- Keeps two neighbouring air channels in a cover from leaking, to each other or outside.
- Channels: 3 wide, 0.8 deep, round-ended, rounded by 1 on the inside of each bend, closed by a flat plate. Centre-lines as (across, up): the first through (8.6, 3.1), (8.6, 6.3), (-5, 6.3); the second through (-8.6, 3.1), (-8.6, 9.9), (5, 9.9).
- Where they run side by side, a rib 0.6 thick divides them. It has two gaps, 1.5 wide, at 3 either side of centre.
- Air enters and leaves through 1 mm holes in the plate at the channel ends, which must stay open.
- One channel is at up to 0.7 MPa while the other exhausts, and they swap at every swing.
- It is laid in by hand, 3,000 times a year.

A flat gasket between the channels would have only the 0.6 rib to sit on. I put the seal inside the channels instead: a closed loop lines each one, and the air presses it outward against the wall.

The cord is 0.8 wide, which leaves a 1.4 passage down the middle and keeps the 1 mm holes clear. It is 1.0 thick in 0.8 of depth, squeezed by a fifth against floor and plate. Its edges are rounded by 0.35, so the squeezed rubber has room to bulge. The inner corners are rounded as well.

Two loose loops would be fiddly to lay in by hand. Two ties through the gaps in the rib make them one piece. The ties are 0.6 thick, less than the depth, so they are not squeezed and don't hold the plate up.

The shape is compression moulded in nitrile, flat and alike on both faces.

The model, in build123d:

```python
"""Passage seal."""

import math
from build123d import *

GALLERY_Y = 8.6
GALLERY_Z = 3.1
SEAL_T = 1
SEAL_CROWN = 0.35  # the cords are rounded, which leaves them room to bulge
LOOP_CORD, LOOP_BEND = 0.8, 1  # the passage seal lines each channel with a loop, which the air presses against the wall
TIE_Y = 3
TIE_T = 0.6
CHANNEL_W, CHANNEL_RIB, CHANNEL_LOW = 3, 0.6, 6.3
CHANNEL_STEP = CHANNEL_W + CHANNEL_RIB
CHANNEL_HIGH, CHANNEL_END = CHANNEL_LOW + CHANNEL_STEP, GALLERY_Y - CHANNEL_STEP
CHANNELS = [  # centre-lines, each from one air hole to the other
    [(GALLERY_Y, GALLERY_Z), (GALLERY_Y, CHANNEL_LOW), (-CHANNEL_END, CHANNEL_LOW)],
    [(-GALLERY_Y, GALLERY_Z), (-GALLERY_Y, CHANNEL_HIGH), (CHANNEL_END, CHANNEL_HIGH)],
]


def strip(points, width):
    """Round-ended slots from point to point."""
    with BuildSketch() as slots:
        for a, b in zip(points, points[1:]):
            run = Vector(b) - Vector(a)
            with Locations(Vector(a) + run / 2):
                SlotCenterToCenter(run.length, width, rotation=math.degrees(math.atan2(run.Y, run.X)))
    return slots.sketch


def blended(sketch, radius):
    """The outline with every kink rounded."""
    face = sketch.face()
    edges = face.outer_wire().order_edges()
    kinks = [a @ 1 for a, b in zip(edges, [*edges[1:], edges[0]]) if (a % 1).get_angle(b % 0) > 1]
    return face.fillet_2d(radius, [face.vertices().sort_by_distance(kink)[0] for kink in kinks])


def channel_outline(channel, inset=0):
    return blended(strip(channel, CHANNEL_W - 2 * inset), LOOP_BEND + inset)


with BuildPart() as seal:
    with BuildSketch():
        for channel in CHANNELS:
            add(channel_outline(channel))
            add(channel_outline(channel, LOOP_CORD), mode=Mode.SUBTRACT)
    extrude(amount=SEAL_T / 2, both=True)
    fillet(seal.faces().filter_by(Plane.XY).edges(), SEAL_CROWN)
    with Locations((0, CHANNEL_LOW + CHANNEL_STEP / 2)):
        with GridLocations(2 * TIE_Y, 0, 2, 1):
            Box(LOOP_CORD, CHANNEL_RIB + LOOP_CORD, TIE_T)

result = seal.part
```
